A sliding bar feeds samples along a flat steel deck. Its keel is 6 mm wide and must be guided sideways by a pair of these rails, one each side of the track's centre line. That makes 300 a year.

Measure x along the track and height from the deck. The deck has M3 threads at x = 128, 240, 352 and 464, 8.2 mm either side of the centre line. The bar's body, 9 mm wide and 13 at its rear end, passes over the rails with its underside 3.3 mm above the deck. An opening in the deck ends at x = 95, and a waiting sample boat, 11 mm wide, stands on the track as far as x = 107. Rails may lie between there and x = 480, where a block begins.

On each full stroke the bar leaves the rails altogether at the low-x end. It comes back up to 2 mm off line and has to find its way in unaided. The drive can push with 44 N if it catches. Sample dust and traces of acid vapour settle here.

The rail must guide a 6 mm keel, stay under a body that passes 3.3 mm above the deck, and catch the keel when it returns off line. A flat strip of 3 mm stainless steel does all three and resists the acid vapour. It is laser cut, deburred and countersunk.

At 10 mm wide, on threads 8.2 mm from the centre, a pair leaves a 6.4 mm gap: 0.2 mm of play each side of the keel. The strip runs from x = 112 to 478. Over its first 10 mm each side tapers by 3 mm, so the mouth accepts a keel up to 3.2 mm off line. The taper is on both edges, so one piece serves left and right.

Four countersunk M3 screws sit flush; a raised head would hit the bar's wide rear end, which clears the rail by only 0.3 mm.

CAD program (FreeCAD, mm):

```python
"""Hook rail. x and z are measured as in the brief; y = 0 is the strip's own middle, 8.2 from the track's centre line."""

import FreeCAD as App
import Part
from FreeCAD import Vector

STRIP_X = (112, 478)
STRIP_W = 10
STRIP_T = 3
STRIP_SCREW_X = (128, 240, 352, 464)
STRIP_LEAD = (10, 3)  # length, and taper of each side, at the low-x end, which leads the bar back in
CLEAR = {1.6: 1.8, 2.5: 2.9, 3: 3.4, 4: 4.5, 5: 5.5}


def round_end(shape, x, radius):
    """Rounds the upright edges at x."""
    edges = [
        e for e in shape.Edges
        if abs(e.CenterOfMass.x - x) < 0.001 and abs(e.CenterOfMass.z - STRIP_T / 2) < 0.001
    ]
    return shape.makeFillet(radius, edges)


def countersunk(shape, spots, d, depth):
    mouth = 1.12 * d
    sink = mouth - CLEAR[d] / 2
    for spot in spots:
        shape = shape.cut(Part.makeCylinder(CLEAR[d] / 2, depth, spot - Vector(0, 0, depth)))
        shape = shape.cut(Part.makeCone(CLEAR[d] / 2, mouth, sink, spot - Vector(0, 0, sink)))
    return shape


def make_hook_rail():
    (start, end), (long, wide), w = STRIP_X, STRIP_LEAD, STRIP_W / 2
    corners = [(start, wide - w), (start + long, -w), (end, -w), (end, w), (start + long, w), (start, w - wide)]
    outline = Part.makePolygon([Vector(x, y, 0) for x, y in corners + corners[:1]])
    strip = Part.Face(outline).extrude(Vector(0, 0, STRIP_T))
    strip = round_end(strip, start, 1)
    strip = round_end(strip, end, 1.5)
    return countersunk(strip, [Vector(x, 0, STRIP_T) for x in STRIP_SCREW_X], 3, STRIP_T)


result = make_hook_rail()
Part.show(result)
```
